We need one retainer for two places in a wafer station: the end of a worm shaft and the end of a lead screw. That makes 240 a year.

In both, it holds the outer ring of a ball bearing 19 mm across in its bore. The housing has two M3 threads, 25 mm apart, one on each side of the bearing's centre. Shims set the end float, so the part needs only flat faces. The inner rings are up to 11.5 mm across and turn with their shafts; the lead screw, 10 mm thick, also passes right through. Nothing that turns may touch.

The harder case is the lead screw, which pushes outward with 160 N when its carriage is driven onto a stop. Around the bearing, 32 mm are free along the line of the threads and 24 mm across it.

The outer ring must be held and the inner one left free, so the bore lies between them: 14 mm. It clears the inner ring by 1.25 mm all round and covers 2.5 mm of the outer bearing's edge.

A flat plate does this, laser-cut from 304 stainless with no second operation. It measures 31 × 20 mm with 5 mm corners, just wider than the bearing, and has two 3.4 mm holes. A length of 32 mm would fill the free space with nothing to spare, and the play of the M3 screws in their holes could push the plate 0.2 mm beyond. At 31 mm it has 0.5 mm at each end, and still 0.3 mm when it is pushed to one side.

Thickness comes from the 160 N. Spread round the bearing's ring, it bends the plate between its screws by about 80 N × (12.5 − 5.3) mm = 580 N mm. Beside the bore, two strips of 3 mm remain. At 2 mm thick they have 4 mm³, so the stress is 145 MPa, against a yield of about 205. At 1.5 mm it would be 258 MPa, and the cap would stay bent.

The model, in CadQuery:

```python
"""Bearing cap."""

import cadquery as cq

CLEAR = {2: 2.4, 2.5: 2.9, 3: 3.4, 4: 4.5, 5: 5.5}
BEARING_CAP, BEARING_CAP_BORE, BEARING_CAP_SCREWS = (31, 20, 2), 14, 25
CAP_HOLES = [(side * BEARING_CAP_SCREWS / 2, 0) for side in (-1, 1)]

result = (
    cq.Workplane("XY")
    .box(*BEARING_CAP, centered=(True, True, False))
    .edges("|Z")
    .fillet(5)
    .faces(">Z")
    .workplane(origin=(0, 0, 0))
    .hole(BEARING_CAP_BORE)
    .pushPoints(CAP_HOLES)
    .hole(CLEAR[3])
)
```
